This shaft turns a six-port valve's rotor seal through 60 degrees and presses it forward.

Datum: the seal's back face; distances run backwards along the axis. The seal has three blind holes, 2.05 mm across and 2.3 mm deep, on an 11 mm circle. The body's bore is 25 mm to 21.8, then 10 mm to 33. A thrust washer, 10 mm bore and 24 mm outside, pushes forward on the shaft at 8 with 1,530 N from springs. From 26 to 33 the body has a notch whose flanks stop a 4 mm cross pin at both ends of the turn. At the first stop the pin is square to the radius of one seal hole. A coupling with an 8 mm bore, 8 mm deep, begins at 37.

The motor can stall at 3 Nm against the stops. Solvent seeping past the seal must not reach the bearing. 200 a year.

One turned piece carries thrust and torque: a 24.8 mm head, 8 mm thick, on a 9.94 mm stem, ending in 8 mm for the coupling. At stall the thin end sees 16 x 3,000/(π x 8³) = 30 MPa. I choose 17-4PH, a stainless steel strong enough for pressed pins and the thrust washer.

A groove round the head, 21.7 mm across and 2.8 mm wide, takes a 2 mm O-ring. In the 25 mm bore the ring has 1.65 mm, a squeeze of 17 %, and it keeps seepage off the bearing.

Three 1.98 mm holes, 4.5 mm deep, hold 2 x 6 mm drive pins that stand out 2 mm into the seal. The cross hole is reamed to 3.98 mm through the stem at 29.5, the middle of the notch, and leaves 3 mm of steel on either side.

CAD program (CadQuery, mm):

```python
"""Valve shaft. z = 0 is the seal's front face, 3 mm ahead of the datum; the shaft runs back along -z."""

import cadquery as cq

VALVE_BORE = 25
STOP_PIN_D = 4
ROTOR_T = 3
DRIVE_PINS = 5.5
STEM_D = 10
SHAFT_HEAD = -11
STOP_PIN_Z = -32.5
SWING = 60
NOTCH_AT = 90
COUPLING_Z = -40
HUB_BORE = 8
HUB_DEPTH = 8


def turned(outline):
    """A round piece from its outline of (radius, z)."""
    points = [(0, outline[0][1]), *outline, (0, outline[-1][1])]
    return cq.Workplane("XZ").polyline(points).close().revolve(360, (0, 0), (0, 1))


SHAFT_R = VALVE_BORE / 2 - 0.1
RING_ROOT = 10.85
RING_Z = -7
SHAFT = [
    (HUB_BORE / 2, COUPLING_Z - HUB_DEPTH),
    (HUB_BORE / 2, COUPLING_Z + 1),
    (STEM_D / 2 - 0.03, COUPLING_Z + 1),
    (STEM_D / 2 - 0.03, SHAFT_HEAD),
    (SHAFT_R, SHAFT_HEAD),
    (SHAFT_R, RING_Z - 1.4),
    (RING_ROOT, RING_Z - 1.4),
    (RING_ROOT, RING_Z + 1.4),
    (SHAFT_R, RING_Z + 1.4),
    (SHAFT_R, -ROTOR_T),
]

drive_pins = (
    cq.Workplane("XY", origin=(0, 0, -ROTOR_T))
    .polarArray(DRIVE_PINS, 30, 360, 3)
    .circle(1.98 / 2)
    .extrude(-4.5)
)
stop_pin = (
    cq.Workplane("YZ", origin=(0, 0, STOP_PIN_Z))
    .circle((STOP_PIN_D - 0.02) / 2)
    .extrude(STEM_D / 2, both=True)
    .rotate((0, 0, 0), (0, 0, 1), NOTCH_AT + SWING / 2)
)

result = turned(SHAFT).cut(drive_pins).cut(stop_pin)
```
